- What it does: with an outer shell it forms a toy robot's left forearm, and holds the elbow link and the hand between them.
- Datum: elbow axis, running side to side, and the upright seam; mm, up and rear positive.
- Outer shell's edge, front and rear: -7.6 and 7.6 at -41.8; -9.7 and 9.7 at -22; -10 and 10.3 at 0; top at 8.8.
- It has a pin 5 across on the elbow axis, reaching 5 past the seam, and a boss 4.2 across at -30, reaching 1.5; both bored for 2 x 8 tapping screws. Its lips, 1 x 1 and 1.1 under the surface, run from -38 to -8 in front and to -2 behind.
- Elbow link: eye 7 thick, radius 7.1, with a stem 11.2 wide. The elbow bends forward from 0° to 90° and holds 54 mN m.
- Hand: soft elastomer, journal 7 across from -42 to -39.9, a 10.6 flange above. It should turn stiffly.
- The torso's side is 15 or more inboard.
- Yearly need: 100,000.

Elbow and wrist are both trapped at the seam, so this half needs accurate seats more than strength. It is injection moulded in ABS with a 1.6 mm wall.

The elbow's pin comes from the outer shell and ends in a socket 1.3 mm deep here, which supports it beyond the link. The socket's tube and a cross of ribs face the eye at 3.7 mm, with 0.2 mm of play. A second tube at -30 draws the lower end together. Both screws are driven from this side, where the torso hides their wells.

The slot for the link is open at the top and in front. Its edges lie 5.65 mm from the elbow axis, against the stem's half width of 5.6 mm, so they stop the arm when straight and at 90°.

At the wrist the shells form a 6.7 mm hole. It squeezes the hand's 7 mm journal by 0.3 mm, and that alone gives the friction. Long rebates front and rear take the lips and line up the edges.

The part in CadQuery (millimetres):

```python
"""Left forearm inner."""

from math import cos, hypot, pi, radians, sin, tan
import cadquery as cq

WALL, RIB = 1.6, 1.3
DRAFT, PIN_DRAFT, LEAN, SHUT_OFF = 1.0, 0.6, 1.5, 3  # walls; bosses and ribs; skins at their seam; edges of windows
PLAY, SNUG = 0.2, 0.1  # each side of a running fit; of a piece that is trapped
LEAD = 0.3  # the chamfer that leads a peg into its hole
LIP_T, LIP_H = 1, 1  # at a seam one half's lip lies behind the other's skirt; both are this thick
FAR, PAST = 40, 0.15  # longer than any half shell is deep; how far its room reaches past the seam
FOREARM_L = 42
FOREARM = ((PLAY - FOREARM_L, 7.4, -7.6, 7.6, 2.4, 2.4), (-39.5, 8.2, -8.4, 8.4, 2.6, 2.6), (-22, 9, -9.7, 9.7, 3, 3), (-7, 9.4, -10.2, 10.4, 3, 3),
           (0, 9.3, -10, 10.3, 3, 3), (4, 8.8, -9.2, 9.5, 3, 3), (7, 7.6, -7, 7.3, 3, 3), (8.8, 6, -4.8, 5, 2.6, 2.6))
FRONT, BACK = 2, 3  # their columns in a row
FOREARM_LIPS = ((FRONT, -38, -8), (BACK, -38, -2))
CLEAR_D = 2.3
BOSS_D, SOCKET = 4.2, 1.3
WELL_D, WELL_FLOOR = 4.3, 1.5
POST_D = 5
FOREARM_PAD = (9, -12.5, 0.4)  # width, low end, height above the skin
EYE_R, EYE_HALF = 7.1, 3.5  # the elbow link's eye
STALK_HALF = 5.6
WRIST_PEG_D = 7
WRIST_GRIP = 0.3
FOREARM_SCREWS = ((0, -EYE_HALF - PLAY - SOCKET, POST_D), (-30, -1.5, BOSS_D))  # height, where the bosses meet, diameter


def slopes(rows, k):
    """Of each size, at both ends of the stretch that leads up to row k."""
    def rate(j, i):
        return (rows[j][i] - rows[j - 1][i]) / (rows[j][0] - rows[j - 1][0])

    def mean(here, near):
        return 2 * here * near / (here + near) if here * near > 0 else 0

    return [[mean(rate(k, i), rate(j, i)) for j in (max(k - 1, 1), min(k + 1, len(rows) - 1))] for i in range(1, 6)]


def row_at(rows, z):
    """The row at any height, on curves that pass through the given rows and never overshoot them."""
    z = min(max(z, rows[0][0]), rows[-1][0])
    k = min(sum(row[0] <= z for row in rows), len(rows) - 1)
    step = rows[k][0] - rows[k - 1][0]
    t, sizes = (z - rows[k - 1][0]) / step, []
    for i, (p, q) in enumerate(slopes(rows, k), 1):
        sizes.append((1 + 2 * t) * (1 - t) ** 2 * rows[k - 1][i] + t * (1 - t) ** 2 * step * p + t * t * (3 - 2 * t) * rows[k][i] + t * t * (t - 1) * step * q)
    return sizes


def row_under(rows, z, wall):
    """The row one wall under the skin: where a ball of that radius rolls along its inside."""
    if not wall:
        return (z, *row_at(rows, z))
    ball = [(row_at(rows, z + wall * sin(a)), wall * cos(a)) for a in (radians(k) for k in range(-90, 91, 6))]
    inmost, outmost = (min, max) if wall > 0 else (max, min)
    return (z, inmost(r[0] - w for r, w in ball), outmost(r[1] + w for r, w in ball), inmost(r[2] - w for r, w in ball), *row_at(rows, z)[3:])


def section(row, lean):
    """One half of a skin's section, from a little past the seam; it leans in from there by its draft."""
    z, height, front, back, full_front, full_back = row
    middle, half = (front + back) / 2, (back - front) / 2
    slope, points = min(lean, 0.25 * half / height), []
    for k in range(17):
        c, s, n = cos(k * pi / 16), abs(sin(k * pi / 16)), full_front if k > 8 else full_back
        r = (abs(c) ** n + s ** n) ** (-1 / n)
        points.append(cq.Vector(-height * r * s, middle + (half - slope * height * r * s) * r * c, z))
    ways = [cq.Vector(-way, -slope, 0) * (height * pi / 16) for way in (1, -1)]
    points = [points[0] - ways[0] * 0.5, *points, points[-1] + ways[1] * 0.5]
    edge = cq.Edge.makeSpline(points, tangents=ways, parameters=[-0.5, *range(17), 16.5], scale=False)
    return cq.Wire.assembleEdges([edge, cq.Edge.makeLine(edge.endPoint(), edge.startPoint())])


def beyond(a, b, z):
    """The row at a height outside two rows, on the straight line through them."""
    return (z, *(p + (q - p) * (z - a[0]) / (b[0] - a[0]) for p, q in zip(a[1:], b[1:])))


def skin(rows, wall=0.0):
    """The inner half of a lofted body. With a wall: the room under it, which reaches a little past the seam."""
    bottom, top = rows[0][0] + wall, rows[-1][0] - wall
    rows = (beyond(*rows[:2], rows[0][0] - 0.6), *rows, beyond(*rows[-2:], rows[-1][0] + 0.6))
    low, high = bottom - 0.6, top + 0.6
    fine = [row_under(rows, low + (high - low) * k / 400, wall) for k in range(401)]
    run = [0]
    for a, b in zip(fine, fine[1:]):
        run.append(run[-1] + hypot(b[0] - a[0], max(abs(b[i] - a[i]) for i in (1, 2, 3))))
    count, sections = min(max(round(run[-1] / 2), 6), 40), []
    for k in range(count + 1):
        place = run[-1] * k / count
        j = min(sum(r <= place for r in run), 400)
        a, b, t = fine[j - 1], fine[j], (place - run[j - 1]) / (run[j] - run[j - 1])
        steep = min(hypot(1, (b[2] - a[2]) / (b[0] - a[0])), 2)
        sections.append(section([p + (q - p) * t for p, q in zip(a, b)], tan(radians(LEAN)) * steep))
    past = PAST if wall else 0
    ends = (
        cq.Workplane("YZ", origin=(past, 0, (bottom + top) / 2))
        .rect(200, top - bottom)
        .extrude(-(FAR + past), taper=DRAFT)
    )
    return cq.Workplane(obj=cq.Solid.makeLoft(sections)).intersect(ends)


def tube(z, meet, d):
    """The round post around a screw's well, which widens by its draft toward the skin."""
    start, r = meet + SOCKET, d / 2 + 1.2
    length = FAR + start
    return cq.Workplane(obj=cq.Solid.makeCone(r, r + length * tan(radians(PIN_DRAFT)), length, cq.Vector(start, 0, z), cq.Vector(-1, 0, 0)))


def gusset(z, tip, u, v):
    """A rib each way from a tube, that widens from its tip toward the skin."""
    length = FAR + tip
    grow = length * tan(radians(PIN_DRAFT))
    return cq.Workplane("YZ", origin=(-FAR, 0, z)).rect(2 * (u + grow), 2 * (v + grow)).extrude(length, taper=PIN_DRAFT)


def well(z, meet, d):
    """The socket for the boss, the hole for the shank and the well for the head."""
    mouth, floor, r = meet + SOCKET, meet - WELL_FLOOR, d / 2 + SNUG
    profile = [
        (mouth + SNUG, 0),
        (mouth + SNUG, r + LEAD + SNUG),
        (mouth - LEAD, r),
        (meet, r),
        (meet, CLEAR_D / 2),
        (floor, CLEAR_D / 2),
        (floor, WELL_D / 2),
        (-FAR, WELL_D / 2 + (FAR + floor) * tan(radians(PIN_DRAFT))),
        (-FAR, 0),
    ]
    return cq.Workplane("XY", origin=(0, 0, z)).polyline(profile).close().revolve(360, (0, 0, 0), (1, 0, 0))


def rebate(column, low, high):
    """The room along the seam for the other half's lip."""
    heights = [low - PLAY + (high - low + 2 * PLAY) * k / 12 for k in range(13)]
    outer, inner = ([(row_under(FOREARM, z, wall)[column], z) for z in heights] for wall in (LIP_T, 2 * (LIP_T + SNUG)))
    return (
        cq.Workplane("YZ", origin=(PAST, 0, 0))
        .spline(outer)
        .lineTo(*inner[-1])
        .spline(inner[::-1])
        .close()
        .extrude(-(LIP_H + 2 * PAST))
    )


# The shell, with a raised pad on its front
width, low, proud = FOREARM_PAD
high = -STALK_HALF + 1
pad = (
    cq.Workplane("XZ", origin=(0, -5, 0))
    .moveTo(0, low)
    .lineTo(0, high)
    .lineTo(-width / 2, high)
    .lineTo(-width / 2, low + 1.5)
    .tangentArcPoint((-width / 2 + 1.5, low), relative=False)
    .close()
    .extrude(FAR * 0.6 - 5)
    .intersect(skin(FOREARM, -proud))
)
forearm = skin(FOREARM).union(pad).cut(skin(FOREARM, WALL))

# The slot whose ends stop the elbow, and the wrist's bearing, which grips the soft hand
edge, floor = STALK_HALF + 0.05, FOREARM[0][0]
depth = EYE_HALF + PLAY
slot = (
    cq.Workplane("YZ", origin=(0.5, 0, 0))
    .polyline([(edge, 0), (edge, 16), (-16, 16), (-16, -edge), (0, -edge)])
    .close()
    .extrude(-(depth + 0.5), taper=SHUT_OFF)
)
eye = cq.Workplane("YZ", origin=(1, 0, 0)).circle(EYE_R + 0.3).extrude(-(depth + 1))
wrist = cq.Workplane("XY", origin=(0, 0, floor - 1)).circle((WRIST_PEG_D - WRIST_GRIP) / 2).extrude(WALL + 1.5)
forearm = forearm.cut(slot).cut(eye).cut(wrist)

# Screw tubes, and the cross of ribs that is the elbow's thrust face, ended in the middle of the wall that they stand on
z, meet, d = FOREARM_SCREWS[0]
tip, reach = meet + SOCKET - 0.02, d + 0.6
inside = (
    tube(*FOREARM_SCREWS[0])
    .union(gusset(z, tip, reach, RIB / 2))
    .union(gusset(z, tip, RIB / 2, reach))
    .union(tube(*FOREARM_SCREWS[1]))
    .intersect(skin(FOREARM, WALL / 2))
)
forearm = forearm.union(inside)

for screw in FOREARM_SCREWS:
    forearm = forearm.cut(well(*screw))

for stretch in FOREARM_LIPS:
    forearm = forearm.cut(rebate(*stretch))

result = forearm
```
